- Closes the rear of a survey drone's wing panel ahead of the outer half of its aileron.
- Datum: x outboard from the aircraft's middle; heights from the wing's chord plane.
- It stands upright, 8 mm ahead of the aileron's hinge line, between a rib whose face is at x = 669 and the wing tip, whose spigot begins at x = 947.
- Upper and lower skins are bonded to its edges. The space between them falls from about 10 mm to 7 mm along that length.
- A 2 mm rib at x = 812 has a tab 3.6 mm high that should lock into it.
- A hinge's round leg, 2.5 mm thick, passes through at x = 915, at the hinge line's height, into a block bonded ahead.
- Load: about 3 N from that hinge, plus the skins' shear.
- Both wings need one: 240 a year.

A flat strip does the whole job, so it is laser-cut from 2 mm birch plywood. Plywood takes glue well on its edges, which is where both skins are bonded, and it is light and stiff for its depth.

The top and bottom edges are curves that follow the skins, with glue gaps of 0.15 to 0.2 mm at the rear face. A slot of 2.3 × 3.8 mm takes the rib's tab and sets the web's place before the glue goes on. The hinge's leg passes through a 3 mm hole, 0.25 mm clear all round, because the block ahead holds the leg and the web should not pull it out of line.

Everything is cut square through the sheet. The same piece, turned round, therefore fits the other wing, and one drawing covers all 240.

The web runs out to x = 946.5, 0.5 mm short of the wing tip's spigot. If it ended at x = 938, 9 mm of the wing's rear would stay open, with nothing between the skins.

CAD program (build123d, mm):

```python
"""Outer web. x = 0 lies 668 outboard of the aircraft's middle, y = 0 in the middle of the sheet, and z = 0 on the wing's chord plane."""

import math
from bisect import bisect
from build123d import *

BOND, SKIN_BOND = 0.1, 0.17  # glue lines; the second lies on the free side of a formed wing skin
PLY = 2
WING = [(40, 348, 642, 27, 0), (66, 356, 628, 26.5, 0), (100, 365, 612, 25.5, 0), (140, 374, 600, 24.3, 0),
        (180, 379, 594, 23.4, 0), (210, 381, 592, 23, 0), (270, 381, 592, 23, 0), (380, 383, 592, 22.5, 0),
        (500, 388, 592, 21.5, 0), (620, 399, 591, 19.8, 0), (730, 414, 588, 17.6, 0), (830, 437, 584, 14.6, 0),
        (890, 458, 580, 12.2, 0), (930, 475, 577, 10.2, 0), (968, 497, 574, 7.4, 0), (982, 513, 572, 5.6, 2),
        (992, 531, 569, 3.2, 6), (997, 551, 563, 0.7, 10)]
BELLY_SLOPE, BELLY_FLAT = 0.034, 0.3  # the underside is flat aft of this share of the chord
AILERON_ENDS, AILERON_MID = ((387, 560), (948, 553)), 668  # hinge line in plan, its middle
WEB_AHEAD = 8
WEB_TAB = 3.6
HINGE_XS = (410, 662, 915)
HINGE_LEG = (2.5, 17, 13)
RIB_XS = (384, 520, AILERON_MID, 812)


def table(rows, s):
    """The columns of rows at s, on curves that pass through the rows and never overshoot them."""
    k = min(max(bisect([r[0] for r in rows], s) - 1, 0), len(rows) - 2)
    step = rows[k + 1][0] - rows[k][0]
    t = (s - rows[k][0]) / step

    def slope(j, i):
        near = rows[max(j - 1, 0):j + 2]
        sides = [(b[i] - a[i]) / (b[0] - a[0]) for a, b in zip(near, near[1:])]
        p, q = sides[0], sides[-1]
        return 2 * p * q / (p + q) if p * q > 0 else 0

    return [(1 + 2 * t) * (1 - t) ** 2 * rows[k][i] + t * t * (3 - 2 * t) * rows[k + 1][i]
            + t * (1 - t) * step * ((1 - t) * slope(k, i) - t * slope(k + 1, i)) for i in range(1, len(rows[0]))]


def steps(a, b, count):
    return [a + (b - a) * k / count for k in range(count + 1)]


def along_chord(u):
    return 1 - math.cos(math.pi * u / 2)


def thickness(c):
    """Four-digit aerofoil thickness at the share c of the chord, 1 at its greatest."""
    return 2.969 * math.sqrt(c) - 1.26 * c - 3.516 * c ** 2 + 2.843 * c ** 3 - 1.036 * c ** 4


def underside(c):
    return -BELLY_SLOPE * (1 - c) * math.sqrt(1 - (1 - min(c / BELLY_FLAT, 1)) ** 3)


def wing(x, u):
    """y and z round the wing's hollow: u is -1 at the trailing edge above, 0 at the nose and 1 at the trailing edge below."""
    nose, tail, high, droop = table(WING, x)
    c = along_chord(u)
    return nose + c * (tail - nose), (high * thickness(c) if u < 0 else (tail - nose) * underside(c)) - droop


def reach_at(surface, s, y):
    nose, tail = surface(s, 0)[0], surface(s, 1)[0]
    return 2 / math.pi * math.acos(1 - (y - nose) / (tail - nose))


def depth(surface, s, y):
    """The lower and the upper side of an aerofoil's hollow at y."""
    u = reach_at(surface, s, y)
    return surface(s, u)[1], surface(s, -u)[1]


def spline(points):
    return Edge.make_spline([Vector(p) for p in points], parameters=list(range(len(points))))


def closed(*runs):
    """A wire of splines through each run of points, joined by straight lines."""
    edges = []
    for run, following in zip(runs, runs[1:] + runs[:1]):
        if len(run) > 1:
            edges.append(spline(run))
        if (Vector(run[-1]) - Vector(following[0])).length > 1e-6:
            edges.append(Edge.make_line(run[-1], following[0]))
    return Wire(edges)


def hinge_point(x):
    """The aileron's hinge at x: a straight line through the middle of the wing's depth at both ends."""
    a, b = (Vector(at, y, sum(depth(wing, at, y)) / 2) for at, y in AILERON_ENDS)
    return a + (b - a) * ((x - a.X) / (b.X - a.X))


SUB = Mode.SUBTRACT


def web_middle(x):
    """y and z of the rear web's middle."""
    y = hinge_point(x).Y - WEB_AHEAD
    return y, sum(depth(wing, x, y)) / 2


WEB_SPANS = ((RIB_XS[0] + PLY / 2 + BOND, AILERON_MID - PLY / 2 - BOND), (AILERON_MID + PLY / 2 + BOND, 946.5))  # the outer web ends 0.5 short of the wing tip's spigot
span = WEB_SPANS[1]
below = (BOND + SKIN_BOND) / 2
rib_x = RIB_XS[3]

edge = lambda k: [(x - AILERON_MID, depth(wing, x, hinge_point(x).Y - WEB_AHEAD + PLY / 2)[k] + (below, -BOND)[k]) for x in steps(*span, 6)]
with BuildPart() as p:
    with BuildSketch(Plane.XZ):
        add(Face(closed(edge(0), edge(1)[::-1])))
        with Locations((rib_x - AILERON_MID, web_middle(rib_x)[1])):
            Rectangle(PLY + 0.3, WEB_TAB + 2 * BOND, mode=SUB)
        with Locations(*((x - AILERON_MID, hinge_point(x).Z) for x in HINGE_XS if span[0] < x < span[1])):
            Circle(HINGE_LEG[0] / 2 + 0.25, mode=SUB)
    extrude(amount=PLY / 2, both=True)

result = p.part
```
